A hermetic compressor capsule with a domed bottom has to stand on four rubber mounts. This piece joins the two. Datum: the capsule's axis, at the top of the mounts.

- Mounts: on a 164 mm square, 40 mm across, each with a tapped M8 hole.
- Dome: outer radius 165 mm, its lowest point 3.7 mm below the datum. The piece is joined to it for good.
- The deck lies 30 mm below the datum; a side panel stands 118 mm from the axis.
- The capsule weighs about 60 kg, with its centre of mass about 250 mm up. Bumps reach 1 g sideways.
- Indoor air, painted together with the capsule.
- Quantity: 1,200 a year.

A flat plate is enough: 4 mm S235, laser cut, with no bends. A 100 mm hole lets the dome sink in until it rests on the hole's upper edge. That centres the capsule and gives a round seam to weld. The dome's lowest point then hangs 3.7 mm under the plate, well clear of the deck.

A bump along the diagonal is the worst: one mount then carries 147 N of weight plus 590 × 250/232 = 636 N. With a lever of 66 mm from bolt to weld, that bends the plate with 52 N m. Only the seam holds it, and that faces the bolt over no more than the hole's 100 mm. A section 100 mm wide and 4 mm thick sees roughly 195 MPa, or 83% of the 235 MPa that S235 yields at. Right in front of the bolt the stress is higher and may touch yield, but the section as a whole folds only at 235 × 100 × 4²/4 = 94,000 N mm, or 94 N m, so the plate holds.

The plate is 200 mm square with corners of 18 mm radius. The 9.5 mm holes give the M8 bolts 1.5 mm of play, so the welded capsule still finds four rubber mounts that don't stand exactly true.

The part in OpenSCAD (millimetres):

```openscad
// Capsule foot.

$fn = 192;

eps = 0.01;

clear_8 = 9.5;  // clearance hole
mount_pitch = 164;
foot_side = 200;
foot_t = 4;
foot_hole = 100;
foot_corner = 18;

// Round cut along z.
module bore(d, z0, z1) {
    translate([0, 0, z0 - eps])
        cylinder(d = d, h = z1 - z0 + 2 * eps);
}

module rounded(size, radius) {
    offset(r = radius)
        square([size[0] - 2 * radius, size[1] - 2 * radius], center = true);
}

// The four corners of a hole pattern.
module grid(size) {
    for (i = [-1, 1], k = [-1, 1])
        translate([i * size[0] / 2, k * size[1] / 2])
            children();
}

difference() {
    linear_extrude(height = foot_t)
        rounded([foot_side, foot_side], foot_corner);
    bore(foot_hole, 0, foot_t);
    grid([mount_pitch, mount_pitch])
        bore(clear_8, 0, foot_t);
}
```
